Each of four fingers on a robot hand hinges on one of these, so 4,000 are needed a year. The datum is the knuckle axis, with x forward and z toward the back of the hand. The finger's fork, 7.3 mm wide inside, turns 84° on a Ø3 axle in two flanged bushes, Ø4 × 1.5 with 0.4 mm flanges; its ceiling passes 3.6 mm from the axis. A coupling bar 2.5 mm thick pivots on a Ø2 × 6 pin at x −1.1, z −4.5, and runs forward between the bushes. The palm frame has a groove 6.46 wide with its floor at z −4, 4 mm thick, which ends at x −8.5; screws come from below. A servo case stands 17.3 mm behind the axis. The axle pulls with up to 250 N and the bar pushes with up to 100 N. The joint is greased and works in dry indoor air.

The lugs round the bores are small and the pins are pressed in, so I mill it from 7075-T6. The outline, bores and slot are cut in one set-up, which keeps the two pivots true to each other.

The body is 6.4 mm wide. With two 0.4 mm bush flanges that makes 7.2 mm in the 7.3 mm fork. A 3 mm slot lets the bar in and leaves two cheeks of 1.7 mm, just enough for the 1.5 mm bushes. A saw of 20 mm diameter cuts it, hence its round bottom. The eye's radius is 3.3 mm, which clears the fork's ceiling by 0.3 mm. The bar's pin is gripped in a Ø1.99 bore.

The tail reaches 17.1 mm back and lies in the frame's groove, which sets its direction. Two M2 threads, 10.8 and 15 mm behind the axis, hold it down. A Ø1.5 hole between them, 1.7 mm off centre, takes a spring pin that fixes its place along the groove.

The model, in OpenSCAD:

```openscad
// Knuckle bracket.

$fn = 96;

BAR_FOOT = [-1.1, -4.5];
PIN_PRESS = 1.99;
BUSH_SEAT = 4;
LUG = 2.3;
TONGUE = 3.2;
BAR_SLOT = 3;
SAW = 20;  // cutter that leaves the round-bottomed slot
BRACKET_SAW = [3.5, -10.3];
BRACKET_SCREWS = [-10.8, -15];
BRACKET_PIN = [-12.9, 1.7];
BRACKET_FLOOR = -4;
BRACKET_TAIL = -17.1;
SPRING_PIN = 1.5;
DECK = 2;
eps = 0.01;

// Direction from a wheel's centre to where the belt leaves a for b.
function normal(a, b) =
    atan2(b[1] - a[1], b[0] - a[0])
    - acos((a[2] - b[2]) / norm([b[0] - a[0], b[1] - a[1]]));

function rim(wheel, angle) =
    [wheel[0] + wheel[2] * cos(angle), wheel[1] + wheel[2] * sin(angle)];

// The face inside a belt laid anticlockwise round wheels [x, y, r]; it passes inside those with a negative radius.
module belt(wheels) {
    count = len(wheels);
    polygon([
        for (k = [0 : count - 1])
            let (
                wheel = wheels[k],
                on = normal(wheels[(k + count - 1) % count], wheel),
                off = normal(wheel, wheels[(k + 1) % count]),
                turn = wheel[2] < 0 ? -360 : 360,
                wrap = wheel[2] == 0 ? 0 : (off - on) - turn * floor((off - on) / turn),
                steps = max(1, ceil($fn * abs(wrap) / 360))
            )
            for (i = [0 : wheel[2] == 0 ? 0 : steps])
                rim(wheel, on + wrap * i / steps)
    ]);
}

module bracket() {
    difference() {
        rotate([90, 0, 0])
            linear_extrude(height = 2 * TONGUE, center = true)
                difference() {
                    belt([
                        [0, 0, 3.3],
                        [BRACKET_TAIL, DECK, 0],
                        [BRACKET_TAIL, BRACKET_FLOOR, 0],
                        [-5, BRACKET_FLOOR - 1.6, -1.6],
                        [BAR_FOOT[0], BAR_FOOT[1], LUG]
                    ]);
                    circle(d = BUSH_SEAT);
                    translate(BAR_FOOT)
                        circle(d = PIN_PRESS);
                }

        rotate([90, 0, 0])
            linear_extrude(height = BAR_SLOT, center = true)
                translate(BRACKET_SAW)
                    circle(d = SAW, $fn = 240);

        for (x = BRACKET_SCREWS)
            translate([x, 0, BRACKET_FLOOR - eps])
                cylinder(r = 1, h = 8 + eps);

        translate([BRACKET_PIN[0], BRACKET_PIN[1], BRACKET_FLOOR - eps])
            cylinder(d = SPRING_PIN, h = 8 + eps);
    }
}

bracket();
```
